Please design the head of an electronics carrier that slides down a pipe; 50 a year. It centres the carrier, sets its heading and carries the plugs. The bore may be barely over 100 mm. Datum: pipe axis, x and y across.

- The carrier's plate, 6 mm thick, stands along y and supports you on shoulders from y = 30 to 48 each side; its 60 mm tongue passes through. Screws of 2.9 mm go in at (0, ±40).
- Wall bars 6 mm wide reach in to 46.4 mm from the axis at 144 and 324 degrees, each offset 7.8 mm clockwise along the wall. A third, at 245 degrees, reaches 45 mm, with a cord loop 13 mm wide reaching 42 mm.
- Four sockets, 15 × 10 mm, stand at y = 10.5, x = ±20.5 and ±37.5. Their leads, up to 4 mm, are already fitted with plugs.
- A compass needs M3 studs at (-24.5, 27) and (-11.5, 27). Its own 2 mm lead passes down through you at (-11.5, 10.5).
- Posts of 8 mm at (-9, 43) and (9, -43), screwed from below, press down with 52 N when the buoy hangs inverted.

A flat disc does all of this, so I rout it from 6 mm HDPE, which slides well, is non-magnetic beside the compass and takes the two M3 threads. Its diameter is 100 mm, the most that a tight pipe passes.

The tongue's slot is 6.3 mm wide, an easy fit on the plate. Since the socket leads already have plugs on, they can't be threaded through holes. I cut two slots, 7 mm wide, from the rim to 7.5 mm from centre, and the leads are laid in from the side. The sockets are wider than the slots and stand on their edges.

Three notches reach in to 41 mm. Two are 8 mm wide and leave each bar 1 mm a side, about 1.2 degrees of heading. The third is 15 mm wide because the loop must pass too. Its odd angle keeps the carrier from going in turned by 180 degrees.

The posts stand only 9 mm from the plate's centre plane, right beside the shoulders, so 52 N hardly bends the disc. All four screw holes are 3.2 mm.

The part in CadQuery (millimetres):

```python
"""Top collar."""

import cadquery as cq

SHEET = 6  # thickness of the HDPE sheet, here and in the carrier's plate
LEAD_RIBS, SLING_RIB = (144, 324), 245  # angles of the wall bars; unevenly spaced, so that the carrier enters one way only
RIB_T = 6
WAY_W = 9.6
KEY_OFFSET = -(WAY_W + RIB_T) / 2  # the first two bars stand this far along the wall from their angles; minus is clockwise
RIB_KEYS = [*[(angle, KEY_OFFSET) for angle in LEAD_RIBS], (SLING_RIB, 0)]  # angle, and offset along the wall
TONGUE_W = 60
TONGUE_PLAY = 0.3
TOP_COLLAR_D = 100  # passes the narrowest bore that the pipe's standard allows
TOP_SCREW_Y = 40
TOP_SCREW_HOLE = 3.2
TOP_SLOT_W, TOP_SLOT_X = 7, 7.5  # the leads are laid in from the rim
TOP_NOTCH_WS, TOP_NOTCH_FLOOR, TOP_NOTCH_R = (8, 8, 15), 41, 2.5  # one for each rib; the wide one passes the cord loop too
HOLD_DOWNS = ((-9, 43), (9, -43))
STANDOFF_M = 3
COMPASS_AT = (-18, 27)
COMPASS_HOLES = [(-6.5, 0), (6.5, 0)]
PLUG_Y = 10.5
COMPASS_TAPS = [(COMPASS_AT[0] + x, COMPASS_AT[1] + y) for x, y in COMPASS_HOLES]
COLLAR_SCREWS = [(0, -TOP_SCREW_Y), (0, TOP_SCREW_Y), *HOLD_DOWNS]

collar = (
    cq.Workplane("XY")
    .circle(TOP_COLLAR_D / 2)
    .extrude(SHEET)
    .slot2D(TONGUE_W + SHEET + TONGUE_PLAY, SHEET + TONGUE_PLAY, 90)
    .cutThruAll()
    .pushPoints([(-TOP_COLLAR_D / 2, PLUG_Y), (TOP_COLLAR_D / 2, PLUG_Y)])
    .slot2D(TOP_COLLAR_D - 2 * TOP_SLOT_X, TOP_SLOT_W)
    .cutThruAll()
)

for (angle, offset), width in zip(RIB_KEYS, TOP_NOTCH_WS):
    notch = (
        cq.Workplane("XY")
        .box(TOP_COLLAR_D - 2 * TOP_NOTCH_FLOOR, width, SHEET, centered=(True, True, False))
        .edges("|Z")
        .fillet(TOP_NOTCH_R)
        .translate((TOP_COLLAR_D / 2, offset, 0))
        .rotate((0, 0, 0), (0, 0, 1), angle)
    )
    collar = collar.cut(notch)

collar = (
    collar
    .pushPoints(COLLAR_SCREWS)
    .circle(TOP_SCREW_HOLE / 2)
    .cutThruAll()
    .pushPoints(COMPASS_TAPS)
    .circle(STANDOFF_M / 2)
    .cutThruAll()
)

result = collar
```
